- One end of an adjustable rod in a hand latch, which holds a drone's folding arm open.
- Datum: the axis of a 6 mm pin that joins this end to the latch lever.
- The rod is 8 mm steel. It comes toward the pin square to it and ends 12 mm away. Its far end screws into a similar fitting with M8 × 1.25.
- Turning the rod must change the distance between the two pins by only 0.25 mm a turn.
- The lever's slot is 12.2 mm wide. Its roof is 11.2 mm from the pin's axis, its end wall 11 mm.
- The end swings on the pin each time the latch is worked.
- Load along the rod: 2 kN of steady compression, about 10 kN in a hard landing.
- Outdoors, without regular greasing.
- Yearly need: 240.

A quarter of a millimetre a turn comes from two right-hand threads of different pitch. The far end has 1.25, so this one is M8 × 1.

The body is a plain 12 mm bar, which fills the 12.2 mm slot and keeps the rod in line. It reaches 7 mm beyond the pin, inside the 11 mm that the slot allows, and 19 mm toward the rod. The thread is 11 mm deep; the rod fills 7, so 4 mm remain for adjustment. The drill's full width stops 3 mm short of the pin's bore, and the tip of a 118° point 0.9 mm short.

In a hard landing the wall round the thread carries 10,000 / 63 mm² = 159 MPa, and the pin's bore sees about 145 MPa of bearing pressure. Annealed 303 yields at 190 MPa or more, so both hold.

Stainless 303 turns well and needs no coating that a swinging pin would wear off. The part is turned and tapped from bar, then cross-drilled and reamed.

CAD program (FreeCAD, mm):

```python
"""Lever eye."""

import FreeCAD as App
import Part
from FreeCAD import Vector

Y = Vector(0, 1, 0)
Z = Vector(0, 0, 1)
pin_d = 6
rod_d = 8
rod_head_d = 12
rod_tail = 7
lever_eye = (19, 11, 1)


def bore(at, d, depth, out=Z):
    return Part.makeCylinder(d / 2, depth, at, -out)


def blind_thread(at, m, depth, pitch):
    thread = bore(at, m, depth)
    core = bore(at, round(m - pitch + 0.01, 1), depth + 2 * pitch)
    return thread.fuse(core)


def turned(profile):
    points = [Vector(r, 0, z) for r, z in profile]
    face = Part.Face(Part.makePolygon(points + points[:1]))
    return face.revolve(Vector(0, 0, 0), Z, 360)


def eye_profile(length):
    r = rod_head_d / 2
    return [
        (0, -rod_tail),
        (r - 1, -rod_tail),
        (r, -rod_tail + 1),
        (r, length - 0.5),
        (r - 0.5, length),
        (0, length),
    ]


def eye(length, depth, pitch):
    part = turned(eye_profile(length))
    part = part.cut(bore(Vector(0, rod_head_d / 2 + 1, 0), pin_d, rod_head_d + 2, Y))
    part = part.cut(blind_thread(Vector(0, 0, length), rod_d, depth, pitch))
    return part.removeSplitter()


result = eye(*lever_eye)
Part.show(result)
```
